The last bellows on a glove's finger has to be closed at its far end, and held there in a small cap near the fingertip. Design the part that does both.

With distances along the bellows' axis from the cap's rear face:

- The bellows' neck, of 7.8 mm bore and 9 mm outside diameter, covers the first 4 mm and is bonded on.
- The cap's rib stands from 4.1 to 5.4 mm. Its 6.9 mm round seat opens sideways through a throat of 6.2 mm, and the part is snapped in that way, with the bellows attached.
- The cap's end wall leaves room up to 7.5 mm, and 5 mm around the axis.
- Pressure runs from -60 to +120 kPa. Push toward the fingertip reaches 16 N, and suction pulls back with less.
- It must stay airtight for 100,000 strokes and be light, as it rides on the fingertip.
- Quantity: 150,000 a year.

Length is short here. A spigot, a waist and a 1.1 mm flange on each side of the rib would need more than 7.7 mm, and there are 7.5. So the spigot's own end serves as the rear shoulder: it drops from 8 mm straight to the 6.8 mm waist. That step bears on about 9 mm² of the rib beside the throat, and 16 N on it is about 2 MPa. Only the far side has a 9 mm flange, which takes the pull of suction. The whole part is 6.75 mm long.

The 8 mm spigot stretches the neck by 0.2 mm and has a lead-in for bonding. The waist is 1.5 mm long on a 1.3 mm rib, and snaps through the throat.

A blind hollow, 5.7 mm at its mouth and 4.5 mm in the waist, saves weight and keeps the walls near 1.15 mm, so the moulding doesn't sink. The end wall is 1.3 mm or more. It is moulded in ABS, with one slide for spigot and hollow, so that no seam crosses the bonded face.

The model, in build123d:

```python
"""End plug."""

from build123d import *

NECK_D = 9
NECK_L = 4
BLOCK_L = 18
RIB_T = 1.3
RIB_PLAY = 0.1
WAIST_D = 6.8
SPIGOT_D, SPIGOT_BORE, WAIST_BORE, FLANGE_T, CROWNING = 8, 5.7, 4.5, 1.1, 0.15  # each neck is stretched 0.2 and bonded over 3.5 of its length


def spigot():
    """A bonded spigot's outline, from its bore and lead-in at z = 0 to its root."""
    r = SPIGOT_D / 2
    return [(SPIGOT_BORE / 2, 0), (r - 0.35, 0), (r - 0.04, 0.5), (r, NECK_L)]


def flange(z, r_before, r_after):
    """The outline of a flange from z on, as wide as a neck."""
    return [(r_before, z), (NECK_D / 2, z), (NECK_D / 2, z + FLANGE_T), (r_after, z + FLANGE_T)]


def turned(*outline):
    with BuildPart() as part:
        with BuildSketch(Plane.XZ):
            Polygon(*outline, align=None)
        revolve(axis=Axis.Z)
    return part.part


WAIST_L = RIB_T + 2 * RIB_PLAY
WAISTS = {"inlet": NECK_L + FLANGE_T, "block": (BLOCK_L - WAIST_L) / 2, "cap": NECK_L}


def spigot_bore(z, r):
    """A spigot's bore, from where it has narrowed to r at z back toward its mouth."""
    return [(r, z), (SPIGOT_BORE / 2 - 0.06, z - 1.2)]


head = WAISTS["cap"] + WAIST_L

result = turned((0, head - 0.2), (WAIST_BORE / 2, head - 0.2), *spigot_bore(NECK_L - 0.5, WAIST_BORE / 2 + 0.02), *spigot(), (WAIST_D / 2, NECK_L), *flange(head, WAIST_D / 2, 0)[:-1], (0, head + FLANGE_T + CROWNING))
```
